Holds an obstacle radar of 110 g at the nose of a spraying drone, facing ahead. Each drone has one, so 400 are needed a year.

The datum lies on the front of the upright pump plate, midway between the two M6 screws that fix this part. They are 36 mm apart on a level line.

- Radar: 66 mm wide and 24 mm deep, its middle 70 mm ahead of the plate. Each side has two M3 threads on that middle line, 3 mm below and 21 mm above the datum.
- Two upright 12 mm hoses pass between plate and radar, on the centre line, 16 and 42 mm ahead of the plate. They must stay free.
- Pump fittings stand 39 mm to either side of the centre.
- Rain, hosing, crop chemicals and rotor vibration.

The hoses run straight down through the space behind the radar, so the bracket has to be open above and below. A U does this: its back lies on the plate and its two sides reach forward past the hoses to grip the radar.

At 400 a year, laser-cut and bent sheet needs no tool of its own. I use 2 mm of 5052-H32, which bends without cracking at an inside radius of 2 mm and resists the wet.

The inside width is 66 mm, to fit the radar. Outside it is 70 mm, which leaves 4 mm to the pump fittings. The sides are 40 mm high and 77 mm long, so about 5 mm of metal remains ahead of the screw holes. Two screws a side keep the radar from tilting.

The part in build123d (millimetres):

```python
"""Radar yoke. Its back lies on the pump plate; z points ahead and y up. The origin is at mid-height, 9 mm above the brief's datum."""

from build123d import *

ARM_Z, BAY_H, DECK_T = 306, 42, 2
BAY_TOP = ARM_Z + BAY_H / 2
DECK_TOP = BAY_TOP + DECK_T
TANK_FLOOR = DECK_TOP + 4
SUMP_FRONT = -205
BOSS_T = TANK_FLOOR - DECK_TOP
PLATE_Y = SUMP_FRONT - BOSS_T
PLATE_T = 3
PLATE_FRONT = PLATE_Y - PLATE_T
PLATE_SCREWS = [(-28, 226), (28, 226), (-18, 170), (18, 170)]
RADAR_W = 66
RADAR_Y = -282
RADAR_Z = 181
RADAR_SCREW = 12
YOKE_T, YOKE_H = 2, 40
CLEAR = {2.5: 2.9, 3: 3.4, 4: 4.5, 6: 6.6}  # clearance holes, ISO 273 medium


def facing(point, way, x_way=None):
    """The place at point whose z runs along way."""
    return Location(Plane(point, x_dir=x_way, z_dir=way))


def pegs(places, d, length, mode=Mode.SUBTRACT):
    """Round holes or pegs that run from each place along its z."""
    add([Solid.make_cylinder(d / 2, length, Plane(place)) for place in places], mode=mode)


def holes(points, d, low, high):
    pegs([Pos(x, y, low) for x, y in points], d, high - low)


YOKE_Z = RADAR_Z - 2


def channel(wide, high, t):
    """Section of a U bent from sheet, its back on the x axis, with an inside radius of one thickness."""
    with BuildSketch() as section:
        for less, mode in ((0, Mode.ADD), (t, Mode.SUBTRACT)):
            with Locations((0, less)):
                RectangleRounded(wide - 2 * less, 3 * high, 2 * t - less, align=(Align.CENTER, Align.MIN), mode=mode)
        Rectangle(2 * wide, 2 * high, mode=Mode.INTERSECT)
    return section.sketch


YOKE_W, YOKE_REACH = RADAR_W + 2 * YOKE_T, PLATE_FRONT - RADAR_Y
YOKE_L = YOKE_REACH + 7

with BuildPart() as yoke:
    extrude(Plane.XZ * channel(YOKE_W, YOKE_L, YOKE_T), YOKE_H / 2, both=True)
    holes([(x, z - YOKE_Z) for x, z in PLATE_SCREWS[2:]], CLEAR[6], 0, YOKE_T)
    pegs([facing((-YOKE_W, y, YOKE_REACH), (1, 0, 0)) for y in (-RADAR_SCREW, RADAR_SCREW)], CLEAR[3], 2 * YOKE_W)

result = yoke.part
```
